Design the holder for a magnetic door catch. It fits an upright hole, punched 11.9 x 35.9 mm in a steel flange before painting. The paint adds 0.06 to 0.14 mm to every face, the hole's edges too, and makes the flange 0.72 to 0.88 mm thick. It goes in from the front without tools.

Datum: the flange's front face, at the hole's centre. The house wall is 8 mm behind it. The door frame comes to 4.8 mm in front.

The holder carries a stack loaded from behind: a magnet between two 1.5 mm steel plates, 7.5 mm thick in all.
- Each plate is 33.1 mm long from 5.4 mm behind the datum to 2.8 mm in front.
- From there it is 30 mm long, up to 5.6 mm in front, where it meets the door.
- The magnet is 29.5 mm long, from 5 mm behind the datum to 4 mm in front.
- The stack must be able to give 0.6 mm rearward, but not fall out.

Opening the door pulls the plates forward with about 18 N. The bathroom is damp. Quantity: 20,000 a year.

Snapping in twice, once for the stack and once for the flange, calls for a springy plastic that ignores damp. I choose acetal, injection moulded on a straight pull with 0.5 degrees of draft.

The body is 11.5 x 35.5 mm, 0.2 mm clear of the punched hole on each side. The thickest paint leaves 0.06 mm of that, so the moulding may come out at most 0.1 mm over either size. It reaches 4 mm in front and 7.5 mm behind, inside both limits. Two wings bear on the flange's front. At each end a barb on a slit spring arm sits 1 mm behind the datum, so it snaps home behind the thickest paint.

The pocket is 7.8 mm wide. At its front, ledges 1.2 mm thick narrow it from 33.5 to 30.5 mm. The plates' wider part laps them by 1.3 mm at each of four places. Allowing for rounded corners on the plates, about 0.7 mm of that bears: 18 N on 4.2 mm² is 4.3 MPa.

Two hooks start 6 mm behind the datum, which leaves the 0.6 mm of give. They lap the stack by 0.75 mm.

The model, in CadQuery:

```python
"""Catch housing."""

import math

import cadquery as cq

CATCH_W, CATCH_L, CATCH_H, CATCH_R = 11.5, 35.5, 4, 0.6
CATCH_BACK = 7.5
WING_W, WING_L, WING_T, WING_R = 17.5, 25, 1.5, 1.5
POCKET_W, MOUTH_L = 7.8, 30.4
POCKET_L, LEDGE_T = 33.5, 1.2
SEAT = 6  # depth of the hooks behind the pole plates
HOOK, HOOK_L = 0.9, 12
ARM_W, SLIT, ARM_ROOT, ARM_TOP = 3.6, 1, 5.5, 1.5  # spring arms in the end walls
BARB, BARB_W, BARB_L, BARB_DEPTH = 0.8, 3.2, 3, 1  # the shoulder clears the thickest coat, and its play lets the catch follow the door
DRAFT = 0.5


def flared(width, length, height):
    """A sharp-cornered block that widens by the draft from z = 0 to the height."""
    growth = 2 * abs(height) * math.tan(math.radians(DRAFT))
    return (
        cq.Workplane("XY")
        .rect(width, length)
        .workplane(offset=height)
        .rect(width + growth, length + growth)
        .loft(ruled=True)
    )


def ear_ways():
    """The ends of the pocket, open to the rear, in which the ears rise to the ledges."""
    way = flared(POCKET_W, (POCKET_L - MOUTH_L) / 2, LEDGE_T - CATCH_H - CATCH_BACK)
    return (
        cq.Workplane("XY", origin=(0, 0, CATCH_H - LEDGE_T))
        .rarray(1, (POCKET_L + MOUTH_L) / 2, 1, 2)
        .eachpoint(way.val())
    )


rim = cq.Sketch().rect(CATCH_W, CATCH_L).vertices().fillet(CATCH_R)
wings = cq.Sketch().rect(WING_W, WING_L).vertices().fillet(WING_R)
housing = (
    cq.Workplane("XY")
    .placeSketch(rim)
    .extrude(CATCH_H, taper=DRAFT)
    .union(cq.Workplane("XY").placeSketch(rim).extrude(CATCH_BACK, taper=DRAFT).mirror("XY"))
    .union(cq.Workplane("XY").placeSketch(wings).extrude(WING_T, taper=DRAFT))
)

# pocket
housing = housing.cut(flared(POCKET_W, MOUTH_L, SEAT + CATCH_H).translate((0, 0, -SEAT)))

# slits beside the arms
slit = flared(SLIT, CATCH_L - POCKET_L, ARM_ROOT + CATCH_H)
housing = housing.cut(
    cq.Workplane("XY", origin=(0, 0, -ARM_ROOT))
    .rarray(ARM_W + SLIT, CATCH_L, 2, 2)
    .eachpoint(slit.val())
)

# the arms end below the ledges
arm_gap = flared(ARM_W + SLIT, CATCH_L - POCKET_L, CATCH_H - ARM_TOP)
housing = housing.cut(
    cq.Workplane("XY", origin=(0, 0, ARM_TOP))
    .rarray(1, CATCH_L, 1, 2)
    .eachpoint(arm_gap.val())
)

# rear mouth
housing = housing.cut(
    cq.Workplane("XY", origin=(0, 0, -CATCH_BACK))
    .rect(POCKET_W, POCKET_L)
    .extrude(CATCH_BACK - SEAT)
)
housing = housing.cut(ear_ways())

# hooks
hook = (
    cq.Workplane("XZ")
    .polyline([(POCKET_W / 2 - HOOK, -SEAT), (POCKET_W / 2, -CATCH_BACK), (POCKET_W / 2, -SEAT)])
    .close()
    .extrude(HOOK_L / 2, both=True)
)
housing = housing.union(hook).union(hook.mirror("YZ"))

# barbs
root, tip = CATCH_L / 2 - BARB / 2, CATCH_L / 2 + BARB
barb = (
    cq.Workplane("YZ")
    .polyline([
        (root, -BARB_DEPTH),
        (root, -BARB_DEPTH - BARB_L),
        (tip, -BARB_DEPTH - BARB / 2),
        (tip, -BARB_DEPTH),
    ])
    .close()
    .extrude(BARB_W / 2, both=True)
)
housing = housing.union(barb).union(barb.mirror("XZ"))

result = housing
```
